When power fails, a robot's carriage drops down its rail. This part holds the rubber buffer that catches it.

Datum: the rail's face (y 0), the line of its two threads (x 0) and the nominal underside of the buffer (z 0), mm.

- Threads in the rail: M3 at z -5.75 and -12.25. Screw heads are 5.7 across and 1.65 high.
- Buffer: 10 along x, 5 along y, glued on top.
- Height setting: 1.5 up or down, to suit a switch.
- The carriage's back passes at y 6.5, beside the screws too.
- Belt teeth run at x -6.3 and x 6.7.
- Landing: about 560 N downward, estimated.

Needed: 300 a year.

A piece of 10 x 5 mm aluminium flat bar already has the buffer's footprint. Sawn to 18 mm, it needs only one milling set-up. It clears the belt teeth by 1.3 and 1.7 mm.

Both screws share one slot, 3.4 mm wide. Its end centres lie 6.5 + 2 x 1.5 = 9.5 mm apart, which gives the setting range.

Heads on the surface would reach y 5 + 1.65 = 6.65 and strike the carriage at 6.5. So a wider slot, 6.2 mm, sinks them 1.8 mm, just below the face. Under them 3.2 mm of metal remains.

Being adjustable, the block holds by friction. At 0.8 N m each M3 screw clamps about 0.8 / (0.2 x 0.003) = 1,300 N. Two of them hold 800 N if the friction coefficient is 0.3. That is above the landing force, but the coefficient needs a test.

CAD program (CadQuery, mm):

```python
"""Stop block. About the middle of its top face, on which the buffer sticks.

Here y runs toward the rail, whose face is at y 2.5; in the brief it runs away from the rail.
"""

import cadquery as cq

M3_CLEAR = 3.4
STOP_W = 10
STOP_T = 5
STOP_H = 18
STOP_PITCH = 6.5
STOP_ADJUST, STOP_SINK_W, STOP_SINK = 1.5, 6.2, 1.8  # its range each way, and the room for the screws' heads
STOP_SLOT = STOP_PITCH + 2 * STOP_ADJUST

block = cq.Workplane("XY", origin=(0, 0, -STOP_H / 2)).box(STOP_W, STOP_T, STOP_H)
for width, depth in (STOP_SINK_W, STOP_SINK), (M3_CLEAR, STOP_T):
    slot = (
        cq.Workplane("XZ", origin=(0, -STOP_T / 2, -STOP_H / 2))
        .slot2D(STOP_SLOT + width, width, 90)
        .extrude(-depth)
    )
    block = block.cut(slot)

result = block
```
